Please design the foot of a classroom robot that stands on a table. Four are used, one across each corner of the base plate; that makes 6,000 a year.

Heights are from the table. The base plate's underside is at 19 mm and its top at 22 mm, though its sheet may be 2.8 to 3.2 mm thick. It offers a slot of 19.2 x 3.2 mm. Above the plate a wedge locks the joint: it is 3 mm thick, stands on edge, passes square through the foot, and is 12.2 mm high where it enters, with a 10° slope.

A child may lean on the robot with 50 N, and nearly all of it can land on one foot. To keep the robot from tipping, the foot must touch the table at least 25 mm to each side of the slot's centre. Pupils fit it by hand, without glue, and take it out again.

The slot in the base plate calls for a flat foot about 3 mm thick, so it is laser cut from 3 mm birch plywood.

A 19 mm wide tab goes up through the plate, and shoulders at 19 mm carry it. They bear on 11.4 mm each side, so 50 N gives 50 / (2 x 11.4 x 3) = 0.7 MPa. From the 42 mm wide shoulders the foot spreads to a 60 mm sole, which reaches past the 25 mm asked for.

The wedge's slot is 3.2 mm wide. It begins 0.2 mm below the plate's nominal top, so that the wedge still presses on a 2.8 mm sheet, and ends 12.1 mm above it, just less than the wedge's height, so the wedge jams. The tab rises 17 mm above the plate, which leaves 4.9 mm of wood over the slot. Its top corners are rounded to 3 mm to lead it in.

CAD program (CadQuery, mm):

```python
"""Foot, drawn flat: y is the height above the table, and x = 0 is the middle of the tab."""

from math import cos, radians, tan
import cadquery as cq

T = 3
PLAY = 0.2
SLOT = T + PLAY
BITE = 0.08  # the wedge is this much larger than its slot; its taper takes up the scatter of the cut
DRAW = 0.2  # the wedge's slot begins this far inside the base plate, so that the wedge bears on a thin sheet too
DECK_Z = 19
DECK_TOP = DECK_Z + T
FOOT_SOLE, FOOT_SHOULDER = 60, 42
POST_W, POST_H, POST_R = 19, 17, 3
WEDGE_R = 6.6
WEDGE_EYE = 6.5
WEDGE_TAPER = 10
UP = (True, False, False)


def wedge_height(radius, eye, taper, x=0):
    """Height of a wedge's sloping back at x; x = 0 is the face of the tab that it locks."""
    return radius + radius / cos(radians(taper)) + (x - eye) * tan(radians(taper))


WEDGE_SLOT = wedge_height(WEDGE_R, WEDGE_EYE, WEDGE_TAPER) - BITE

post = cq.Workplane("XY").box(POST_W, DECK_TOP + POST_H, T, centered=UP)
slot = cq.Workplane("XY", origin=(0, DECK_TOP - DRAW, 0)).box(SLOT, WEDGE_SLOT + DRAW, T, centered=UP)

result = (
    cq.Workplane("XY")
    .polyline([
        (-FOOT_SOLE / 2, 0),
        (FOOT_SOLE / 2, 0),
        (FOOT_SHOULDER / 2, DECK_Z),
        (-FOOT_SHOULDER / 2, DECK_Z),
    ])
    .close()
    .extrude(T)
    .union(post)
    .edges("|Z and >Y")
    .fillet(POST_R)
    .edges("|Z and <Y")
    .fillet(1)
    .cut(slot)
)
```
